This cover closes the rear of a servo motor against dust and comes off whenever the encoder is changed. Taking the flat rear face of the motor's end casting as zero, the opening is 165 mm across and 4 mm deep, with a step round it for a 2 mm O-ring that reaches 170.3 mm; eight M4 threads lie at (±43, ±85) and (±85, ±43). The 50 mm encoder ends 3.1 mm below that face. Eight M6 screw heads, 10 mm across, stand on it at (±52, ±77.5) and (±77.5, ±52) and must stay reachable. The outline stays within a 183 mm square, and 2,000 are made a year.

The cover carries no load beyond the squeeze of its O-ring, so a thin, even wall is enough. Pressure die casting in A380 gives a wall of 3 to 3.5 mm and the screw ears in one shot; only the joint face, spigot and holes are machined.

The plate is a 175 mm disc, which passes the M6 heads with about 0.8 mm to spare. Ears of 5.5 mm radius reach out beside those heads to the M4 screws. A spigot of 164.9 mm, 3.5 mm long, centres the cover with 0.1 mm of play and does not bottom in the 4 mm seat.

The middle rises 4 mm above the rim. This stiffens the disc and leaves 7.1 mm over the encoder. The outer edge has 4 degrees of draft to leave the die.

The part in CadQuery (millimetres):

```python
"""Encoder cover. Its joint face is z = 0; stock is what the lathe has still to take off that face and the spigot, 0 for the finished cover."""

import math
import cadquery as cq

LEAD_IN = 0.5
CAST_R = 3
COVER_SEAT_D = 165
COVER_D = 175
COVER_WALL = 3
COVER_HIGH = 7
COVER_CROWN_D = 116
COVER_SCREW = (43, 85)
COVER_EAR_R = 5.5
COVER_SPIGOT = 3.5
COVER_PLAY = 0.1
COVER_STOCK = 0.5
COVER_DRAFT = 4
SCREWS = {3: (5.5, 3, 2.5, 0.5, 2.5, 3.4), 4: (7, 4, 3, 0.7, 3.3, 4.5), 5: (8.5, 5, 4, 0.8, 4.2, 5.5), 6: (10, 6, 5, 1, 5, 6.6)}


def four(x, y):
    return [(x, y), (-x, y), (-x, -y), (x, -y)]


def eight(x, y):
    return sorted(four(x, y) + four(y, x), key=lambda p: math.atan2(p[1], p[0]))


COVER_POINTS = eight(*COVER_SCREW)


def beside(screw, along, left):
    """The point at a distance along the ray from the centre to a screw, and to the left of that ray."""
    x, y = screw
    r = math.hypot(x, y)
    return (along * x - left * y) / r, (along * y + left * x) / r


def revolved(points):
    """A piece revolved about z, from corners (radius, z) or (radius, z, fillet radius)."""
    sketch = cq.Sketch().polygon([p[:2] for p in points + points[:1]])
    for p in points:
        if len(p) > 2:
            corner = cq.selectors.NearestToPointSelector((p[0], p[1], 0))
            sketch = sketch.reset().vertices(corner).fillet(p[2])
    return cq.Workplane("XZ").placeSketch(sketch.reset()).revolve(360, (0, 0, 0), (0, 1, 0))


def cover_spigot():
    r = (COVER_SEAT_D - COVER_PLAY) / 2
    return [(r - LEAD_IN, -COVER_SPIGOT), (r, LEAD_IN - COVER_SPIGOT), (r, 0)]


stock = 0

crown, rise, spigot = COVER_CROWN_D / 2, COVER_HIGH - COVER_WALL, (COVER_SEAT_D - COVER_PLAY) / 2
lip = spigot - COVER_WALL

# The fillets between the ears and the rim are centred at (root, +-side) from each ear's ray
ear = math.hypot(*COVER_SCREW)
side = COVER_EAR_R + CAST_R
root = math.sqrt((COVER_D / 2 + CAST_R) ** 2 - side ** 2)
rim = COVER_D / (COVER_D + 2 * CAST_R)
flat = COVER_SCREW[1] + COVER_EAR_R

plate = cq.Workplane("XY", origin=(0, 0, -COVER_STOCK)).moveTo(-COVER_SCREW[0], -flat)
for screws in (COVER_POINTS[2:6], COVER_POINTS[6:] + COVER_POINTS[:2]):
    first, last = screws[0], screws[-1]
    plate = plate.lineTo(first[0], math.copysign(flat, first[1]))
    for a, b in zip(screws, screws[1:]):
        plate = (
            plate
            .tangentArcPoint(beside(a, ear, COVER_EAR_R), relative=False)
            .lineTo(*beside(a, root, COVER_EAR_R))
            .tangentArcPoint(beside(a, rim * root, rim * side), relative=False)
            .tangentArcPoint(beside(b, rim * root, -rim * side), relative=False)
            .tangentArcPoint(beside(b, root, -COVER_EAR_R), relative=False)
            .lineTo(*beside(b, ear, -COVER_EAR_R))
        )
    plate = plate.tangentArcPoint((last[0], math.copysign(flat, last[1])), relative=False)

cover = plate.close().extrude(COVER_WALL + COVER_STOCK, taper=COVER_DRAFT)
if stock < COVER_STOCK:
    cover = cover.cut(
        cq.Workplane("XY", origin=(0, 0, -stock - COVER_STOCK)).box(2 * COVER_D, 2 * COVER_D, 2 * COVER_STOCK)
    )

outside = [(spigot + stock, -COVER_SPIGOT), (spigot + stock + 0.3, -stock, 0.8), (spigot + 3, -stock), (spigot + 3, 0)] if stock else cover_spigot()
cover = (
    cover
    .union(revolved([(0, COVER_WALL), (crown + 2 * rise, COVER_WALL), (crown, COVER_HIGH, CAST_R), (0, COVER_HIGH)]))
    .union(revolved([(0, -COVER_STOCK), (lip, -COVER_STOCK), (lip, 0), (0, 0)]))
    .cut(revolved([(0, -COVER_STOCK), (crown + 2 * rise, -COVER_STOCK), (crown - 1, rise, CAST_R), (0, rise)]))
    .union(revolved([(lip - 3, 0), (lip - 3, -COVER_STOCK), (lip, -COVER_STOCK, 1), (lip + 0.5, -COVER_SPIGOT), *outside]))
)
if not stock:
    cover = cover.cut(
        cq.Workplane("XY").pushPoints(COVER_POINTS).circle(SCREWS[4][5] / 2).extrude(COVER_HIGH, both=True)
    )

result = cover
```
